Inside a SCARA's second arm, a 0.43 kg servo drives a toothed belt to an idler, and needs a mount that also tensions that belt. Take the elbow axis as origin, with x toward the tool. The motor's axis is at (52, 23.5) and the idler's at (106, 23.5); the motor stands on top, shaft down, with a 40 mm square flange, a 30 mm pilot 2.5 mm high, and two M4 screws on a 46 mm circle at 45° and 225°. Three pillars with M4 threads carry the mount from below at (42, -7), (62, -7) and (24, 37). It must move 1.5 mm either way along x. The belt pulls up to 100 N, 16 mm below the pillars' tops. At this level another motor fills the square ±20 mm about the origin, and a third begins at x = 80. 120 a year, indoors.

The mount is a flat 5 mm steel plate, cut by laser. Steel gives the motor's M4 screws 1.25 diameters of thread in that thickness, so no nuts are needed underneath, where the belt runs.

Three slots, 5.5 mm wide with 3 mm between their end centres, lie along x. The idler is straight ahead in that direction, so sliding the plate changes the belt's length directly. The pillars form a triangle, not a row, so three screws hold the plate flat against the 100 N pull and its 16 mm lever. Each needs a 9 mm washer: an M4 cap head is 7 mm across, and alone would bear on only 0.75 mm of steel at either side of its slot.

A 30.3 mm hole takes the motor's pilot. The outline follows the motor's flange and the three slots. Its left side is cut back at a slant to pass the corner of the neighbouring motor, and the right edge ends at x = 73, which leaves room for adjustment before the third motor. Corners are rounded to 4 mm.

The model, in build123d:

```python
"""Roll motor plate."""

import math
from functools import cache
from build123d import *

CUT = Mode.SUBTRACT
UNIT = {"x": Vector(1, 0, 0), "y": Vector(0, 1, 0), "z": Vector(0, 0, 1)}
CENTRE = ((0, 0),)


def polar(r, angle, about=(0, 0)):
    return about[0] + r * math.cos(math.radians(angle)), about[1] + r * math.sin(math.radians(angle))


def bolt_circle(d, angles, about=(0, 0)):
    """Places on a circle: at the angles given, or so many at even steps."""
    return [polar(d / 2, a, about) for a in ([360 * k / angles for k in range(angles)] if isinstance(angles, int) else angles)]


def rounds(d, at=CENTRE):
    with BuildSketch() as s, Locations(*at):
        Circle(d / 2)
    return s.sketch


def slots(width, travel, at, angle=0):
    with BuildSketch() as s, Locations(*at):
        SlotCenterToCenter(travel, width, rotation=angle)
    return s.sketch


def outline(points, r=0):
    """A polygon, with its corners rounded if r is given."""
    turn = sum(a[0] * b[1] - b[0] * a[1] for a, b in zip(points, [*points[1:], points[0]]))
    with BuildSketch() as s:
        Polygon(*(points if turn > 0 else points[::-1]), align=None)
        if r:
            fillet(s.vertices(), r)
    return s.sketch


def plane_at(level, along):
    """Sketch plane across an axis; its coordinates are the two other axes in the order x, y, z."""
    return {"x": Plane.YZ.offset(level), "y": Plane.XZ.offset(-level), "z": Plane.XY.offset(level)}[along]


def pad(sketch, start, end, along="z", mode=Mode.ADD, taper=0):
    faces = (plane_at(start, along) * sketch).faces()
    way = UNIT[along] * math.copysign(1, end - start)
    extrude([f if f.normal_at().dot(way) > 0 else -f for f in faces], abs(end - start), taper=taper, mode=mode)


def pocket(sketch, start, end, along="z", taper=0):
    pad(sketch, start, end, along, CUT, taper)


def bore(d, start, end, at=CENTRE, along="z"):
    pocket(rounds(d, at), start, end, along)


MOTORS = {
    60: dict(long=70, pilot=50, pilot_h=3, circle=70, shaft=14, step=17, out=30, ear=6, core=32),
    40: dict(long=52, pilot=30, pilot_h=2.5, circle=46, shaft=8, step=10, out=25, ear=5, core=20),
}
MOTOR_BOLTS = {60: bolt_circle(MOTORS[60]["circle"], (45, 135, 225, 315)), 40: bolt_circle(MOTORS[40]["circle"], (45, 225))}
ROLL_MOTOR_AT = (52, 23.5)
MOTOR_PLATE_T = 5
ROLL_PILLARS = [(42, -7), (62, -7), (24, 37)]
ROLL_PLATE = [(32, -14), (73, -14), (73, 44.5), (16, 44.5), (16, 29), (27, 21)]
TENSION, TENSION_SLOT = 3, 5.5


def motor_bolts_at(centre):
    return [(centre[0] + x, centre[1] + y) for x, y in MOTOR_BOLTS[40]]


def motor_plate(plan, motor, screws):
    """Carries a 40 mm motor; the slots tension its belt."""
    with BuildPart() as p:
        pad(outline(plan, 4), 0, MOTOR_PLATE_T)
        bore(MOTORS[40]["pilot"] + 0.3, 0, MOTOR_PLATE_T, [motor])
        bore(4, 0, MOTOR_PLATE_T, motor_bolts_at(motor))
        pocket(slots(TENSION_SLOT, TENSION, screws), 0, MOTOR_PLATE_T)
    return p.part


@cache
def make_roll_motor_plate():
    return motor_plate(ROLL_PLATE, ROLL_MOTOR_AT, ROLL_PILLARS)


result = make_roll_motor_plate()
```
